Please draw the piece that closes a drone's front right arm from below and stands the aircraft on the ground there. At worst the whole 2.5 N rests on it.

Datum: the arm's hinge pin, z 0 at the knuckle's underside, x outward along the arm, y ahead, mm. The arm's lower edge starts at x 8.5, z 2.4 and falls 0.161 per mm. Its beam is about 12 wide; its pod reaches x 95, between y −16.6 and 7.2. The arm has two 3.6 mm bosses for 1.7 tapping screws at (24, −1.6) and (58, −1.6), ending at z 0.6 and −4.9. The lowest lead hangs 0.8 below the edge.

The ground is at z −33.6 under (87, −4.6), where a 6 mm pad, 1.5 thick, is to stand. The ground falls 9.4° toward the aircraft's nose, which points 24.4° from y toward x. An antenna, 3 mm across and 24 long, must stand upright there, tip at z −30.7. A lamp shines down through a 5 mm lens at (75.8, −4.9). Outdoors, dry. 100,000 a year.

Antenna and foot share one spot, so the leg is hollow and the antenna stands in it. It measures 8 × 10 mm at the top and tapers 2° a side, which still leaves room for the pad on a sole cut parallel to the ground. Four ribs, 4 mm tall, grip the antenna's tip in a 3.1 mm bore.

Glass-filled nylon with 0.9 mm walls gives a light, stiff leg. The rest is a shallow tray, 2.4 mm deep, parallel to the arm's sloping edge. Its inside is 1.5 mm deep, enough for the lead that hangs 0.8 mm down.

Each screw post has a flared socket, 0.7 mm deep, that fits over the arm's boss, so the cover locates itself before the screws go in. Leg, posts and lens hole all draw along z, without slides.

CAD program (build123d, mm):

```python
"""Front right cover."""

import math
from functools import cache
from build123d import *

BOSS_D = 3.6
CLEAR_D = 1.9
HEAD_ROOM_D = 3.8
RAKE, GROUND_Z = 9.4, -4.5  # it stands as it hovers, nose up and with its thrust upright; the ground under the body's middle
LENS_D = 5
FOOT_H = 1.5
LEG_SECTION = (8, 10, 3.6)
LEG_DRAFT = 2
ANTENNA_D = 3
ANTENNA_Z = -11.2
ANTENNA_GRIP = 4
KNUCKLE_H = 11.8
ARMS = {
    "front": dict(
        pivot=(36.6, 26.4, 19.5), heading=24.4, fold=-112, swing=114, dog=28, wall=0.9, droop=0.2, under=0.161, seat=(82.6, -2.6, -1.2), lean=(7, 10), pod=(80, -4.9), screws=(24, 58), middle=-1.6,
        seam=((15.6, 5), (9.8, -2), (3.2, -8)), skirt=(80.8, -4.8), leg=(87, -4.6), notch=(150, 6.9, 5.8),
        plan=[(-11.3, -7.7, 3.4), (67.2, -7.4, 6), (74, -16.5, 11), (86, -16.5, 11), (93.5, -8.6, 5),
              (95.4, 0, 3.6), (83, 8.6, 10.5), (72.6, 4, 8), (5.3, 4.6, 7), (-2.5, 8, 6)]),
    "rear": dict(
        pivot=(35, -59.4, 39.9), heading=-32.7, fold=120, swing=120, dog=24, wall=1, droop=0.035, under=0, seat=(68.6, -0.1, 11.8), lean=(3, 10), pod=(70.7, -2.5), screws=(22, 50), middle=0,
        seam=((16.2, 7), (10.5, 0.3), (8.4, -7)), skirt=(70.1, -2.5), leg=None, notch=(136, 5.9, 5),
        plan=[(-6.3, -6.3, 5.9), (59.3, -5.9, 6), (64.3, -13, 10.5), (73, -14.2, 10.5), (83.4, -8.2, 4.5), (82.4, -0.4, 3.6),
              (73.4, 9.4, 9), (65.4, 9.1, 10), (60, 5.6, 8), (14, 6, 30), (-7.9, 8.2, 6.8)]),
}
COVER_WALL = 0.9
COVER_X = 8.5
COVER_H = 2.4
SOCKET_H = 0.7
GROUND = Plane.XY.rotated((-RAKE, 0, 0)).move(Pos(0, 0, GROUND_Z))


def turns(corners):
    """Anticlockwise round an outline: each corner, the directions into and out of it, its turn and its radius."""
    if sum(a[0] * b[1] - b[0] * a[1] for a, b in zip(corners, corners[1:] + corners[:1])) < 0:
        corners = corners[::-1]
    points = [Vector(x, y) for x, y, _ in corners]
    for k, point in enumerate(points):
        into, out = (point - points[k - 1]).normalized(), (points[(k + 1) % len(points)] - point).normalized()
        yield point, into, out, math.atan2(into.cross(out).Z, into.dot(out)), corners[k][2]


def outline(corners, inset=0):
    """The face inside an outline of straights and arcs, drawn in by inset."""
    bends = []
    for point, into, out, turn, radius in turns(corners):
        inward = Vector(-(into + out).Y, (into + out).X).normalized()
        point += inward * (inset / math.cos(turn / 2))
        radius = radius and max(radius - math.copysign(1, turn) * inset, 0.3)
        reach = radius * abs(math.tan(turn / 2))
        bends.append((point - into * reach, into, point + out * reach, radius))
    edges = []
    for (_, _, last, _), (start, way, end, radius) in zip(bends[-1:] + bends, bends):
        edges.append(Edge.make_line(last, start))
        if radius:
            edges.append(Edge.make_tangent_arc(start, way, end))
    return Face(Wire(edges))


def oblong(x, y, width, length, radius=0):
    """The corners of a rectangle about x, y."""
    return [(x + i * width / 2, y + j * length / 2, radius) for i, j in ((-1, -1), (1, -1), (1, 1), (-1, 1))]


def prism(corners, z0, z1, draft=0.7, inset=0):
    """An outline drawn from z0 to z1, narrowing by its draft."""
    face, way = corners if isinstance(corners, Face) else outline(corners, inset), Vector(0, 0, abs(z1 - z0))
    solid = Solid.extrude_taper(face, way, draft) if draft else Solid.extrude(face, way)
    return Pos(0, 0, z0) * (solid if z1 > z0 else solid.mirror(Plane.XY))


def peg(at, d, z0, z1, draft=0.6):
    """A round boss or core pin, d across at z0 and narrowing toward z1."""
    length, base = abs(z1 - z0), Plane((at[0], at[1], z0), x_dir=(1, 0, 0), z_dir=(0, 0, z1 - z0))
    return Solid.make_cone(d / 2, d / 2 - length * math.tan(math.radians(draft)), length, base) if draft else Solid.make_cylinder(d / 2, length, base)


def arm_place(end, side=1):
    """Where an arm's knuckle lies, open."""
    x, y, z = ARMS[end]["pivot"]
    return Location((side * x, y, z), (0, 0, side * ARMS[end]["heading"]))


def sole(x, y):
    """The plane on which a foot pad is stuck, at x, y."""
    return GROUND.offset(FOOT_H).shift_origin(Axis((x, y, 0), (0, 0, 1)))


def arm_split(end, x):
    """The height at which an arm and its cover meet."""
    return COVER_H - ARMS[end]["under"] * (x - COVER_X)


def cover_plane(end, x, y, below):
    """A plane parallel to an arm's cover, below its rim."""
    return Plane((x, y, arm_split(end, x) - below), x_dir=(1, 0, -ARMS[end]["under"]), z_dir=(ARMS[end]["under"], 0, 1))


def cover_screws(end):
    """Where the screws of an arm's cover bear: x, y, z."""
    return [(x, ARMS[end]["middle"], round(arm_split(end, x) - 0.3, 1)) for x in ARMS[end]["screws"]]


def cover_body(end, inset=0):
    """The outer body of an arm's cover, or the room in it; it runs on above the rim."""
    arm, low = ARMS[end], min(arm_split(end, 95), 0) - 4
    with BuildPart() as body:
        add(prism(arm["plan"], low, KNUCKLE_H + 1, 0.7, inset - 0.1))
        split(bisect_by=cover_plane(end, 0, 0, COVER_H - inset))
        fillet(min(body.faces(), key=lambda face: face.normal_at().Z).edges(), 2.2 - inset)
    return body.part


def front_foot(side=1):
    """Where a front leg stands in the body's x and y."""
    x, y = ARMS["front"]["leg"]
    return tuple((arm_place("front", side) * Pos(side * x, y)).position)[:2]


def leg(inset=0):
    """A front leg, or its hollow, at whose floor four ribs hold the antenna."""
    x, y = ARMS["front"]["leg"]
    top, floor = arm_split("front", x) - 0.6, ANTENNA_Z - ARMS["front"]["pivot"][2]
    if inset:
        ribs = [prism(oblong(x, y, *size), floor, floor + ANTENNA_GRIP, 0.6) for size in ((0.9, LEG_SECTION[1]), (LEG_SECTION[0], 0.9))]
        return prism(oblong(x, y, *LEG_SECTION), top, floor, LEG_DRAFT, inset).cut(*ribs).fuse(peg((x, y), ANTENNA_D + 0.1, floor, floor + ANTENNA_GRIP, 0))
    return prism(oblong(x, y, *LEG_SECTION), top, floor - 4, LEG_DRAFT).split(Plane(arm_place("front").inverse() * sole(*front_foot()).location))


def lamp_plane(end, side=1):
    """The inner face of a cover at its lamp."""
    x, y = ARMS[end]["pod"]
    plane = cover_plane(end, x - (4.2 if ARMS[end]["leg"] else 0), y, COVER_H - COVER_WALL)
    return Plane((side * plane.origin.X, y, plane.origin.Z), z_dir=(side * plane.z_dir.X, 0, plane.z_dir.Z))


@cache
def right_cover(end):
    with BuildPart() as cover:
        add(cover_body(end))
        if ARMS[end]["leg"]:
            add(leg())
            add(leg(COVER_WALL), mode=Mode.SUBTRACT)
        add(cover_body(end, COVER_WALL), mode=Mode.SUBTRACT)
        split(bisect_by=cover_plane(end, 0, 0, 0), keep=Keep.BOTTOM)
        split(bisect_by=Plane.YZ.offset(COVER_X + 0.1))
        for x, y, z in cover_screws(end):  # each boss has a flared socket for the arm's boss, which locates the cover
            add(peg((x, y), HEAD_ROOM_D + 1.7, z + 1 + SOCKET_H, z - 3, 0).split(cover_plane(end, 0, 0, COVER_H - 0.5)))
            add([peg((x, y), HEAD_ROOM_D - 0.1, z, z - 4, 0), peg((x, y), CLEAR_D, z, z + 1, 0), peg((x, y), BOSS_D + 0.08, z + 1, z + 1 + SOCKET_H, -12)], mode=Mode.SUBTRACT)
        x, y, z = lamp_plane(end).offset(-COVER_WALL / 2).origin
        add(peg((x, y), LENS_D + 0.08 + 1.2 * ARMS[end]["under"], z - 1.5, z + 1.5, 0), mode=Mode.SUBTRACT)
    return cover.part


result = right_cover('front')
```
